A mower's deck frame has two lengthwise rails, with a belt tunnel lying between them. Cross pieces must tie the rails and carry the tunnel. Sizes in mm: from the centre plane, ahead of the front axle, above the ground.
- Rails: inner faces 152 to each side, from 230 to at least 270 high.
- The tunnel has a guard from 330 to 615 ahead and a cover floor from 616 on, both with their underside 246 high.
- Cross pieces are centred 345, 600 and 645 ahead; a post stands from 679 on.
- At the highest cutting height, the belt covers below come up to 227.
- A gas spring pushes rearward with 650 N on a lug on the cover floor, 310 high and 115 to the right.
- Three per machine, 3,000 a year, all alike.

Only 19 mm lie between the belt covers and the tunnel, so a plain flat is the natural choice. At 6 mm thick it leaves 13 mm free. It is 304 mm long and fits between the rails, to be welded at both ends.

The gas spring sets the section. It acts 67 mm above the flats, so it tilts the cover floor with 44 N m. The two front flats are 45 mm apart and take this as about 970 N each. Even if the nearer rail carried it alone, at 37 mm, the flat of 40 x 6 would see 150 MPa, which S235 bears.

The width of 40 mm also lets the middle flat support the end of the guard and the start of the cover floor together. The piece is a laser-cut rectangle without holes.

The model, in CadQuery:

```python
"""Cross flat. Its origin is the middle of its underside, which lies 240 above the ground; x points to the right and y ahead."""

import cadquery as cq

RAIL_X = 152

result = cq.Workplane("XY").box(2 * RAIL_X, 40, 6, centered=(True, True, False))
```
